- Carries the drive for a robot's wrist bend from a mitre gear to a belt pulley.
- Positions are measured outwards from the wrist's middle plane.
- Gear: 8 mm bore, 2 mm keyway, back of the hub at 34. A 0.5 mm shim lies behind it and needs a shoulder.
- Seal: for a 12 mm shaft, at 37 to 41. It is pushed on after the bearings and before the gear, over the gear end, and must not be cut.
- Bearings: two with 8 mm bores, at 42 to 47 and 58 to 63. A 0.5 mm shim and a retaining ring follow the outer one.
- Pulley: 8 mm bore, 2 mm keyway, 12 mm wide, centred at 71.
- Room: from 6 to 79.
- Torque 0.7 N m at peak, belt pull 100 N, tooth force 40 N; 3,400 rpm.
- Gear end in grease, pulley end dry. 300 a year.

A seal lip and two small bearings ask for hard, true surfaces, so the shaft is 42CrMo4, turned, hardened and ground. It runs from 8 to 77.

Both ends are 8 mm to suit gear and pulley. Between them a 12 mm land carries the seal. It begins as a shoulder at 34.5 for the gear's shim and climbs from 10.2 to 12 mm over a 2.5 mm cone, which opens the lip gently after it has passed the keyseat. A 10.5 mm collar then stops the inner bearing at 42, touching only its inner ring, and takes the gear's thrust. A groove at 63.5 holds the retaining ring.

Keys carry the torque: each seat is 2 mm wide, 10 long and 1.2 deep. The gear's tooth force, 27.5 mm beyond the inner bearing's middle, bends the 8 mm section to 40 × 27.5 / 50 = 22 MPa, so the bores set the diameter, not strength.

CAD program (CadQuery, mm):

```python
"""Bend shaft."""

import cadquery as cq

BELT_Y = 71  # middle of each belt
LEAD_IN = 0.5

# DIN 6885 A, square: its side, its length, and the depth of its seat in the shaft.
KEY_WIDE, KEY_LONG, KEY_DEEP = 2, 10, 1.2

SHAFT_D, SHAFT_COLLAR, SHAFT_END = 8, 10.5, 77  # all small shafts of the wrist; where the cross shafts end on either side
SHIM_T = 0.5  # each mitre lies on a shim against a shoulder; the fitter measures the housing and picks it from 0.3 to 0.7
MITRE_BACK = 34  # mounting distance of the large mitre
MITRE_KEY_AT = MITRE_BACK - 0.5 - KEY_LONG / 2  # from the apex to the middle of its key
SHAFT_TIP = 8  # each shaft ends so far short of its mitre's apex
SHAFT_SEAL = (12, 20, 4)
SHAFT_CONE = (10.2, 2.5)
SHAFT_CLIP = (7.6, 0.8, 1.5, 3.2)

SHAFT_BEARINGS = (42, 58)
NOSE_TOP, SEAL_BACK = SHAFT_BEARINGS[1] + 5, SHAFT_BEARINGS[0] - 1  # the seal lies between the gear and both bearings
SHAFT_CLIP_Z = NOSE_TOP + SHIM_T  # a shim keeps the circlip's lugs off the bearing's outer ring


def grooves(d, clip, places):
    """Outline corners of circlip grooves; each is 0.1 wider than its clip."""
    return [corner for z in places for corner in ((d, z - 0.05), (clip[0], z - 0.05), (clip[0], z + clip[1] + 0.05), (d, z + clip[1] + 0.05))]


def cross_shaft_outline():
    """Its collar passes the gear's thrust on to the inner bearing. Its land carries the seal, whose relaxed lip clears the gear's keyseat by over 1 all round and then climbs a cone."""
    back, collar, land, (tip, cone) = MITRE_BACK + SHIM_T, SHAFT_BEARINGS[0], SHAFT_SEAL[0], SHAFT_CONE
    return [(0, SHAFT_TIP), (SHAFT_D, SHAFT_TIP), (SHAFT_D, back), (tip, back), (land, back + cone), (land, SEAL_BACK), (SHAFT_COLLAR, SEAL_BACK), (SHAFT_COLLAR, collar), (SHAFT_D, collar),
            *grooves(SHAFT_D, SHAFT_CLIP, [SHAFT_CLIP_Z]), (SHAFT_D, SHAFT_END), (0, SHAFT_END)]


def keyseat(z):
    """The seat of a key in a shaft along z, toward +x."""
    return (
        cq.Workplane("YZ", origin=(SHAFT_D / 2 - KEY_DEEP, 0, z))
        .slot2D(KEY_LONG, KEY_WIDE, 90)
        .extrude(KEY_WIDE)
    )


result = (
    cq.Workplane("XZ")
    .polyline([(d / 2, z) for d, z in cross_shaft_outline()])
    .close()
    .revolve(360, (0, 0, 0), (0, 1, 0))
    .faces("<Z or >Z")
    .edges()
    .chamfer(LEAD_IN)
    .cut(keyseat(MITRE_KEY_AT))
    .cut(keyseat(BELT_Y))
)
```
